This plate closes the bottom of a small camera behind its parting line, under a rear shell 117 mm long; sizes are L from the end away from the grip, D back from that line, and H up from the bottom face. The shell's underside is at H 3 and its back at D 13.7, or 18.3 at the grip, from L 88.3 to a 6 mm corner; its other end is a 20 mm arc from L 0, D 0 to L 4, D 12, and runs straight back from there; bosses stand at L 24 and 65 (D 2.7, H 1.2) and L 113.2 (D 11, H 3), and a 9.6 mm tripod socket at L 50.5, D 0 has a flange at H 1.27 (L 40.5 to 60.5, back to D 6.5) that puts 100 N on the plate. The battery door needs L 73.4 to 114.4 open to D 8.1, and its knuckle L 68.4 to 73.4 to D 4.7; the end of its 1.5 mm pin (L 71.3, H 2.2, to D 10.1) needs holding, a latch knob (L 103.2 to 109.2, D 9.7 to 13.5) slides back 1.4 with its latch, which lies on the plate's floor (L 102.4 to 110, D 8.2 to 15.5, up to H 2.9), and 100,000 are needed yearly.

The plate is a shallow PC-ABS tray, moulded in an open-and-shut tool and painted. Its floor is 1.2 mm thick, which fits under the socket's flange, and a 1.2 mm rim rises to the rear shell. The tripod's own plate presses from outside, so the floor is squeezed and not bent: 100 N over about 92 mm² is 1.1 MPa.

The door pin lies in a fork 1.6 mm wide that is open at the top. The plate can thus be fitted from below with the pin in place, and the rear shell closes the fork.

The knob's window is 6.4 x 5.2 mm. It leaves 0.2 mm at each side, and its ends stop the knob after 1.4 mm.

Three 1.7 mm screws hold the plate. Two heads sink 0.5 mm into the floor and leave 0.7 mm beneath them. The third stands on a full-height block, sunk 1.8 mm, with 1.2 mm left.

CAD program (OpenSCAD, mm):

```openscad
/* Base plate. The bottom face is x = 0 and x points down, so H = -x; L = y, and D = z - 17.5. */

$fn = 96;
eps = 0.01;

WALL = 1.2;
PLAY = 0.2;
DRAFT = 0.6;
SLOPE = tan(DRAFT);
CLEAR = 1.9;
HEAD_H = 0.5;
HEAD_SEAT = 3.3;
LENGTH = 117;
FRONT = 4;
SEAM = 17.5;
BACK = 31.2;
DECK = 35.8;
STRIP = -3;
END_R = 20;
CORNER_R = 6;
EDGE_R = 1.5;
SKIN = 0.8;
LEDGE = 4;
DECK_Y = 88.3;
FLOOR = FRONT + SKIN + WALL;
TONGUE_Z = 20.2;
BASE_SCREWS = [[24, TONGUE_Z], [65, TONGUE_Z], [113.2, 28.5]];
BASE_SEATS = [-HEAD_H, -HEAD_H, -1.8];
AY = 50.5;
TRIPOD_D = 9.6;
DOOR_PIN = [-2.2, 71.3];
PIN_D = 1.5;
DOOR_PIN_Z = [5.6, 27.6];
KNUCKLE_Z = [8, 22];
DOOR_HEEL = 2.87;
DOOR_Y = [73.4, 114.4];
DOOR_Z = [FLOOR, 25.6];
DOOR_R = 3.5;
LATCH_Y = [102.4, 110];
LATCH_STROKE = 1.4;
KNOB_Z = [27.2, 31];
KNOB_Y = wider(LATCH_Y, -0.8);
KEY_Y = [90.8, 111.2];

function about(middle, width) = [middle - width / 2, middle + width / 2];
function wider(span, by) = [span[0] - by, span[1] + by];

// A block from span[0] down to span[1] along x, over u in y and v in z.
module pad(span, u, v) {
    translate([span[1], u[0], v[0]])
        cube([span[0] - span[1], u[1] - u[0], v[1] - v[0]]);
}

// Extrudes a (y, z) profile from span[0] down to span[1] along x.
module along_x(span) {
    translate([span[1], 0, 0])
        rotate([90, 0, 90])
            linear_extrude(span[0] - span[1])
                children();
}

// The same for a convex profile, with its edges at span[0] rounded by r.
module rounded_along_x(span, r) {
    hull()
        for (a = [0 : 3.75 : 90])
            along_x([span[0] - r * (1 - sin(a)), span[1]])
                offset(delta = -r * (1 - cos(a)))
                    children();
}

// The rear shell's outline is the union of three convex parts, which run on past the parting line.
// The round end
module rear_end(inset = 0) {
    r = END_R - inset;
    intersection() {
        translate([END_R, SEAM]) circle(r, $fn = 192);
        translate([0, SEAM - END_R]) square([2 * END_R, BACK - inset - SEAM + END_R]);
    }
}

// The long part behind the step near the round end
module rear_middle(inset = 0) {
    low = SEAM - 5;
    translate([LEDGE + inset, low])
        square([DECK_Y + 10 - LEDGE - inset, BACK - inset - low]);
}

// The deeper part at the grip
module rear_grip(inset = 0) {
    far = LENGTH - inset;
    top = DECK - inset;
    r = CORNER_R - inset;
    low = SEAM - 5;
    lean = 0.3 / (DECK - BACK);
    hull() {
        polygon([
            [DECK_Y + inset + 0.3 - (top - low) * lean, low],
            [DECK_Y + inset + 0.3, top],
            [far + (SEAM - low) * SLOPE, low]
        ]);
        translate([far - (top - r - SEAM) * SLOPE - r / cos(DRAFT), top - r])
            circle(r);
    }
}

module shell() {
    intersection() {
        difference() {
            union() {
                rounded_along_x([0, STRIP], EDGE_R) rear_end();
                rounded_along_x([0, STRIP], EDGE_R) rear_middle();
                rounded_along_x([0, STRIP], EDGE_R) rear_grip();
            }
            along_x([-WALL, STRIP - eps]) {
                rear_end(WALL);
                rear_middle(WALL);
                rear_grip(WALL);
            }
        }
        pad([1, STRIP - 1], [-1, LENGTH + 1], [SEAM, DECK + 1]);
    }
}

// The battery door's opening and the tripod socket's seat.
module door_opening() {
    knuckle = wider(KNUCKLE_Z, PLAY);
    heel = DOOR_PIN[1] - DOOR_HEEL;
    along_x([1, STRIP - 0.8]) {
        hull() {
            translate([DOOR_Y[0], DOOR_Z[0]])
                square([1, DOOR_Z[1] - DOOR_Z[0]]);
            for (z = wider(DOOR_Z, -DOOR_R))
                translate([DOOR_Y[1] - DOOR_R, z]) circle(DOOR_R);
        }
        translate([heel, knuckle[0]])
            square([DOOR_Y[0] - heel + eps, knuckle[1] - knuckle[0]]);
        translate([AY, SEAM]) circle(d = TRIPOD_D + PLAY);
    }
}

module latch_window() {
    y = wider(KNOB_Y, PLAY);
    z = [KNOB_Z[0], KNOB_Z[1] + LATCH_STROKE];
    along_x([eps, -WALL - eps])
        offset(r = 0.5) offset(delta = -0.5)
            translate([y[0], z[0]])
                square([y[1] - y[0], z[1] - z[0]]);
}

module screw_hole(at, seat) {
    along_x([eps, STRIP - 1]) translate(at) circle(d = CLEAR);
    along_x([eps, seat]) translate(at) circle(d = HEAD_SEAT);
}

difference() {
    union() {
        shell();
        pad([-WALL + eps, STRIP], [KEY_Y[1] - 1, LENGTH - 1], about(BASE_SCREWS[2][1], HEAD_SEAT + 2));

        // a fork for the door's pin, which the rear shell closes
        pad([-WALL + eps, STRIP], about(DOOR_PIN[1], PIN_D + 0.1 + 2 * WALL), [KNUCKLE_Z[1], DOOR_PIN_Z[1] + WALL]);
    }
    pad([DOOR_PIN[0] + 0.8, STRIP - eps], about(DOOR_PIN[1], PIN_D + 0.1), [KNUCKLE_Z[1] - eps, DOOR_PIN_Z[1] + PLAY]);
    latch_window();
    door_opening();

    for (i = [0 : len(BASE_SCREWS) - 1])
        screw_hole(BASE_SCREWS[i], BASE_SEATS[i]);
}
```
